To tension a drive belt, a screw draws the belt's drive head outward along two rails. This part is what the screw pulls against. Datum: midway between the rails, level with their tops.

The rails are aluminium, 40 mm wide and 29 mm high, with their centre lines at y = ±65. Each has a notch across its top, 12.4 mm wide and 8 mm deep, with an M5 thread in the floor on the rail's centre line. The jack screw is M6. It runs along the rails at y = 0, 6.5 mm below the datum, with its head on the outer side.

The belt pulls with 3.6 kN in all, toward the middle of the machine. The part must lift out upward when the drive is taken apart. 20 a year.

The pull acts between the rails, so the part is a beam across them: a T of 12 mm S235 plate, laser-cut, with its ears in the notches. The notches' shoulders take the 3.6 kN, and the M5 screws only hold the ears down.

The middle bends most. With the reaction taken at the rails' centre lines, it sees 1,800 N x 65 mm = 117 N m. A tongue 88 mm wide hangs between the rails and makes the plate 30 mm high there. Less the 6.6 mm hole, that is 562 mm³ and 208 MPa, under the 235 MPa of the steel. The margin is small, but the ears really bear nearer their inner edges, which shortens the lever.

The ears stand 4 mm above the rails, so they are 12 mm high. Three drilled holes finish the part: one along the belt, two down through the ears.

The model, in build123d:

```python
"""Jack anchor."""

from build123d import *

CLEAR = {3: 3.4, 4: 4.5, 5: 5.5, 6: 6.6, 8: 9, 10: 11}  # clearance holes, ISO 273
EDGE_R = 2
FOOT_H = 6
BASE_T = 10
BASE_TOP = FOOT_H + BASE_T
BED_CUT = 1
BED_Z = BASE_TOP - BED_CUT
RAIL_H = 29
RAIL_Y = 65
RAIL_TOP = BED_Z + RAIL_H
BELT_Z = 37.5
HEAD_W = 170
HEAD_BELT = BELT_Z - RAIL_TOP
ANCHOR_T = 12
ANCHOR_W = 88
ANCHOR_ABOVE = 4
ANCHOR_BELOW = 26
NOTCH_DEPTH = 8
DOWN = (Align.CENTER, Align.CENTER, Align.MAX)
CUT = Mode.SUBTRACT


def holes(plane, spots, d, depth):
    """Holes that enter at the plane and run against its normal."""
    with Locations(plane), Locations(*spots):
        Cylinder(d / 2, depth, align=DOWN, mode=CUT)


def level(z):
    return Plane.XY.offset(z)


def rounded(corners, plane=Plane.XY):
    """A face from corners (x, y) or (x, y, radius)."""
    with BuildSketch(plane) as sketch:
        Polygon(*[c[:2] for c in corners], align=None)
        for c in corners:
            if len(c) > 2:
                fillet(sketch.vertices().sort_by_distance((c[0], c[1], 0))[0], c[2])
    return sketch.sketch


ANCHOR_OUTLINE = [(sy * y, *rest) for sy in (1, -1) for y, *rest in [
    (ANCHOR_W / 2, -ANCHOR_BELOW, EDGE_R), (ANCHOR_W / 2, -NOTCH_DEPTH), (HEAD_W / 2, -NOTCH_DEPTH), (HEAD_W / 2, ANCHOR_ABOVE, EDGE_R)][::sy]]
ANCHOR_SCREWS = [(0, -RAIL_Y), (0, RAIL_Y)]

with BuildPart() as anchor:
    extrude(rounded(ANCHOR_OUTLINE, Plane.YZ), ANCHOR_T / 2, both=True)
    holes(Plane.YZ.offset(ANCHOR_T / 2), [(0, HEAD_BELT)], CLEAR[6], ANCHOR_T)
    holes(level(ANCHOR_ABOVE), ANCHOR_SCREWS, CLEAR[5], ANCHOR_ABOVE + NOTCH_DEPTH)

result = anchor.part
```
